- Tyre for the two main wheels of a hand-pulled trailer dolly, on paving and fine gravel.
- The axle is 152.5 mm above the ground.
- It fits a steel rim made of two mirrored halves of 1.5 mm sheet. Corners of the rim's tyre side, as radius and distance from the mid-plane in mm: 57, 0; 63, 14; 74, 16; 76.2, 30; 82, 30; 86.5, 28. Bends have a 3 mm inside radius. The rim is finished before the tyre goes on and can't be taken apart.
- Load 1.48 kN per wheel at walking pace, with sharp turns.
- It may stand outdoors for months and must then be ready at once.
- 8,000 a year.

Nothing that holds air is sure to be ready after months, so the tyre is solid microcellular polyurethane foam. The closed rim rules out pushing a solid ring on. Instead the foam is moulded round it, fills the well, and is held by the flanges on both sides.

The outside radius is 152.5 mm, to suit the axle's height, which leaves 66 mm of foam beyond the rim's edge to give over stones. The tyre is 84 mm wide. Its crown has a 56 mm radius, so on hard paving it runs on a narrow middle band, and on gravel more of the width bears.

The tread repeats 36 times round the tyre. Crossed grooves 2.5 mm deep leave diamonds, and the shoulders have grooves and fine sipes. The crossed grooves' flanks slope by 30°, which helps the tread leave a mould of four segments. At a segment's ends the pull is up to 45° off the radius, and the shoulder grooves and sipes have straight flanks, so there the soft foam must also give as the mould opens.

CAD program (build123d, mm):

```python
"""Tyre. Flat-free 4.10/3.50-6. Crossed grooves leave diamonds with tie bars between them, and siped shoulder lugs."""

from build123d import *

TYRE_R, TYRE_W, CROWN_R, TREAD_DEPTH, TREAD_COUNT = 152.5, 84, 56, 2.5, 36
CROWN_ARC, RIB_AT, RIB_H, SIDE_BULGE = 34, 0.58, 1, 3
TREAD_ROWS, TREAD_ROW, GROOVE_ANGLE = 4, 12.5, 42  # rows from the middle to each shoulder; degrees
GROOVE = (17, 5.5)
SHOULDER_GROOVE = 4
SIPE = 1.5
GROOVE_DRAFT = 30  # helps the tread leave a mould of four segments
RIM_LINE = [(44, 0), (57, 0), (63, 14), (74, 16), (76.2, 30), (82, 30), (86.5, 28)]  # 6 in bead seat
RIM_T, RIM_BEND = 1.5, 3


def sheet_line(points, thickness, inside_r):
    """One face of a pressing, from its axis outward, with the metal on its left: every bend has the same inside radius."""
    turns = [(b[0] - a[0]) * (c[1] - b[1]) - (b[1] - a[1]) * (c[0] - b[0]) for a, b, c in zip(points, points[1:], points[2:])]
    with BuildLine() as line:
        FilletPolyline(points, radius=[inside_r + thickness * (turn > 0) for turn in turns])
    return line.wire()


def tread_line(lip, radius, width, crown_r):
    """From the middle of the tread, over crown and shoulder, to the rib on the side."""
    with BuildLine() as line:
        crown = CenterArc((radius - crown_r, 0), crown_r, 0, CROWN_ARC)
        TangentArc(crown @ 1, (lip[0] + RIB_AT * (radius - lip[0]), width / 2 - RIB_H), tangent=crown % 1)
    return line.wire()


def tyre_body(rim_line, *sizes):
    """Solid foam from the rim to the tread."""
    seat, tread = sheet_line(rim_line, RIM_T, RIM_BEND).edges(), tread_line(rim_line[-1], *sizes)
    with BuildPart() as body:
        with BuildSketch(Plane.XZ):
            with BuildLine():
                add([*seat[1:], *tread.edges()])
                rib = Polyline(tread @ 1, *[tread @ 1 + Vector(-k * RIB_H, rise * RIB_H) for k, rise in ((1, 1), (2, 1), (3, 0))])
                SagittaArc(rib @ 1, rim_line[-1], -SIDE_BULGE)
                Line(seat[0] @ 1, tread @ 0)
            make_face()
            mirror(about=Plane.XZ)
        revolve(axis=Axis.Z)
    return body.part


def shoulder_groove(tread, start, width, depth):
    """Cuts the upper shoulder from this share of the tread line on, and runs out before the rib."""
    sunk = [tread @ at + (tread % at).rotate(Axis.Z, 90) * by for at, by in ((start, depth), ((start + 0.97) / 2, depth), (0.97, 0.5))]
    with BuildPart() as groove:
        with BuildSketch(Plane.XZ):
            with BuildLine():
                ThreePointArc(sunk)
                Polyline(sunk[2], sunk[2] + Vector(0, 10), (sunk[0].X + 20, sunk[2].Y + 10), sunk[0] + Vector(20, 0), sunk[0])
            make_face()
        extrude(amount=width / 2, both=True)
    return groove.part


def crossed_grooves(row):
    """One cross, sunk into the crown. Even rows stand half a pitch on, and the last row ends at the shoulder."""
    with BuildPart() as cross:
        with BuildSketch():
            Rectangle(*GROOVE, rotation=GROOVE_ANGLE)
            Rectangle(*GROOVE, rotation=-GROOVE_ANGLE)
            if row == TREAD_ROWS - 1:
                split(bisect_by=Plane.XZ.offset(-2))
        extrude(amount=-TREAD_DEPTH - 0.2)
        draft(cross.faces().filter_by(Plane.XY, reverse=True), Plane.XY, -GROOVE_DRAFT)
    crown = Rot(0, 0, (row + 1) % 2 * 180 / TREAD_COUNT) * Pos(TYRE_R - CROWN_R, 0, 0) * Rot(0, -row * TREAD_ROW, 0)
    return crown * Location(Plane.YZ.offset(CROWN_R + 0.2)) * cross.part


sizes = TYRE_R, TYRE_W, CROWN_R
tread = tread_line(RIM_LINE[-1], *sizes)
with BuildPart() as pitch:
    add([crossed_grooves(row) for row in range(TREAD_ROWS)])
    add(shoulder_groove(tread, 0.62, SHOULDER_GROOVE, TREAD_DEPTH - 0.5))
    with PolarLocations(0, 2, 0.4 * 360 / TREAD_COUNT, 0.2 * 360 / TREAD_COUNT, endpoint=True):
        add(shoulder_groove(tread, 0.75, SIPE, SIPE))
    mirror(about=Plane.XY)
with BuildPart() as tyre:
    add(tyre_body(RIM_LINE, *sizes))
    with PolarLocations(0, TREAD_COUNT, 90 / TREAD_COUNT):
        add(pitch.part, mode=Mode.SUBTRACT)

result = tyre.part
```
